This panel closes the lower left flank of a sweeping robot behind the wheel arch. Stones, puddles and the odd boot will hit it. Datum: y rearward from the bumper's zero, z from the floor, x outward from the centreline, in mm.

- The bumper band above has a flat underside at z 314, with 3.9 mm pilot holes for 4.8 mm tapping screws at x 401, y 1110 and 1250.
- The arch panel ahead ends at y 1076, its outer face at x 415 and its lower edge at z 66. A strap behind that edge has its outer face at x 413 and the same pilot holes at y 1089, z 90 and 270.
- A cast corner starts at y 1290.

The rear wheel is 260 in diameter, with its axle at y 925, z 130. The panel must clear the ground at the foot of a 15° ramp. It has to come off for service. Quantity: 200 a year.

One flat face and one flange do the job, so I laser-cut the panel from 2 mm S235, fold it once, tumble the edges because hands touch them, and powder coat it. No tool is needed at this volume.

The face lies at x 415, flush with the arch panel, and its 2 mm thickness lands exactly on the strap. It starts at y 1078, which leaves a 2 mm seam. The top flange turns 23 mm inward under the band and meets both pilot holes there. All four holes are 5.5 mm, so the 4.8 mm screws have some play for lining up the seam.

The ramp sets the lower edge. Level at z 66, it could not run on to y 1286, because the ground line there rises to about z 92. I stop the level edge at y 1137, where the ground line is at 52, and rake the rear edge up to z 298.

The part in OpenSCAD (millimetres):

```openscad
// Quarter panel left. Outward is -x here, so the brief's x 415 lies at -415.

$fn = 96;

BAND_SHEET = 2;
BAND_X = 415;
BAND_LOW = 314;
COVER_LOW = 66;
ARCH_Y = [760, 1076];
QUARTER_Y = [1137, 1286];
SEAM_SCREWS = [for (z = [90, 270]) [ARCH_Y[1] + 13, z]];
SKIRT_SCREWS_Y = [1110, 1250];
FLANGE = 23;
BEND = 2;  // inner radius
SCREW_HOLE = 5.5;
eps = 0.01;

// A rectangle from the origin with its far corner rounded.
module rounded_corner(width, height, radius) {
    hull() {
        square([width, height - radius]);
        square([width - radius, height]);
        translate([width - radius, height - radius]) circle(radius);
    }
}

// The section of the bent sheet, in (x, z).
module folded() {
    height = BAND_LOW - COVER_LOW;
    translate([BAND_X - FLANGE, COVER_LOW])
        difference() {
            rounded_corner(FLANGE, height, BEND + BAND_SHEET);
            translate([-1, -1])
                rounded_corner(FLANGE - BAND_SHEET + 1, height - BAND_SHEET + 1, BEND);
        }
}

// A flat lower cover that hangs from the side band by its flange.
module skirt_panel(shape, screws, spots, diameter) {
    front = min([for (p = shape) p[0]]);
    back = max([for (p = shape) p[0]]);
    difference() {
        intersection() {
            translate([0, back + 1, 0])
                rotate([90, 0, 0])
                    linear_extrude(back - front + 2) folded();
            translate([BAND_X - 30, 0, 0])
                rotate([90, 0, 90])
                    linear_extrude(31) polygon(shape);
        }
        for (spot = spots)
            translate([BAND_X - BAND_SHEET - eps, spot[0], spot[1]])
                rotate([0, 90, 0])
                    cylinder(h = BAND_SHEET + 2 * eps, d = diameter);
        for (y = screws)
            translate([BAND_X - 14, y, BAND_LOW - BAND_SHEET - eps])
                cylinder(h = BAND_SHEET + 2 * eps, d = SCREW_HOLE);
    }
}

module quarter_panel_right() {
    front = ARCH_Y[1] + 2;
    skirt_panel(
        [
            [front, COVER_LOW],
            [QUARTER_Y[0], COVER_LOW],
            [QUARTER_Y[1], BAND_LOW - 16],
            [QUARTER_Y[1], BAND_LOW],
            [front, BAND_LOW]
        ],
        SKIRT_SCREWS_Y, SEAM_SCREWS, SCREW_HOLE
    );
}

mirror([1, 0, 0]) quarter_panel_right();
```
